A slide that travels ±60 mm has to darken three fixed optical switches. We need the vane that it carries. Origin: the inner of two M3 taps in the carriage's top face; x points outward, y along the travel.

- The taps are at x 0 and 8 mm. The carriage's edge is at x = 13.
- The switches' slots are 5 mm wide and centred on x = 28. They are open from 3 to 11 mm below the carriage's top, and solid beneath.
- At mid travel the switches' beams lie at y -64, 55 and 64.
- The outer two must switch at ±59 mm of travel.
- The middle one is for homing: dark from +50 mm until the buffer at +60, without a gap.
- The vane must not turn on its fixing, touch a switch or shed particles. It bears no load.
- Surroundings: clean air, 15 to 40 °C.
- 300 needed a year.

The homing switch sets the width. Its beam is at 55 mm and must stay dark from 50 to 60, so the vane has to cover at least 5 mm either side of the taps: 10 mm. Its +y edge reaches the outer beam there at 64 - 5 = 59 mm.

But 10 mm leaves nothing over at the buffer. At +60 the rear edge of such a vane stands on the homing beam, and a stalled motor presses the buffers in by another 1 mm, which opens it. So the vane reaches 2 mm further on its -y side and is 12 mm wide, which keeps the beam dark until 55 + 7 = 62 mm.

With the switch at y -64, that edge would reach the beam at -64 + 7 = -57 mm, 2 mm too early. We therefore ask the designer of the switches' rail to move this one switch by 2 mm, to y -66, so that it switches at -59 mm.

It is a strip of 1 mm stainless 304, laser-cut, bent once and passivated. This needs no tool at 300 a year, and there is no coating to flake.

- **Arm:** 33 mm long over the bend. It lies on the carriage and reaches 15.5 mm past the edge, passing 3 mm above the switches.
- **Blade:** 1 mm thick in the 5 mm slot, so 2 mm is free on each side. Its tip is 9 mm below the carriage's top, which puts it 6 mm into the slot and 2 mm off the bottom.
- **Holes:** two of 3.4 mm, 8 mm apart, so it cannot turn.
- **Bend:** 1 mm inside radius, equal to the sheet's thickness.

CAD program (CadQuery, mm):

```python
"""Y flag. z = 0 is the Y carriage's top; the brief's origin, the inner tap, is at x = 80, y = 17."""

import cadquery as cq

AXIS_X = -10  # this program's x = 0, as measured in the whole machine
THREAD = {2.5: (0.45, 2.9, 5, 5.6), 3: (0.5, 3.4, 6.2, 6.72), 4: (0.7, 4.5, 8, 8.96)}
BEAM_Y = 66
CHUCK_Y = BEAM_Y + 100  # this program's y = 0 at mid travel, likewise
FLAG_T = 1
Y_SENSORS_AT = (98, CHUCK_Y + 17)
Y_FLAG_W, Y_FLAG_REACH, Y_FLAG_DROP = 12, 33, 10
Y_FLAG_EDGE = 5  # from the taps to the +y edge; the other 7 keep the homing beam dark while the buffers give
Y_FLAG_HOLES = [(x, Y_SENSORS_AT[1] - CHUCK_Y) for x in (80, 88)]

blade = Y_SENSORS_AT[0] - AXIS_X + FLAG_T / 2

# The section of a sheet bent square at an inside radius of FLAG_T
flag = (
    cq.Workplane("XZ", origin=(0, Y_FLAG_HOLES[0][1] + Y_FLAG_EDGE, 0))
    .moveTo(blade - Y_FLAG_REACH, 0)
    .lineTo(blade - 2 * FLAG_T, 0)
    .tangentArcPoint((blade - FLAG_T, -FLAG_T), relative=False)
    .lineTo(blade - FLAG_T, FLAG_T - Y_FLAG_DROP)
    .lineTo(blade, FLAG_T - Y_FLAG_DROP)
    .lineTo(blade, -FLAG_T)
    .tangentArcPoint((blade - 2 * FLAG_T, FLAG_T), relative=False)
    .lineTo(blade - Y_FLAG_REACH, FLAG_T)
    .close()
    .extrude(Y_FLAG_W)
)
flag = flag.cut(
    cq.Workplane("XY").pushPoints(Y_FLAG_HOLES).circle(THREAD[3][1] / 2).extrude(FLAG_T)
)

result = flag
```
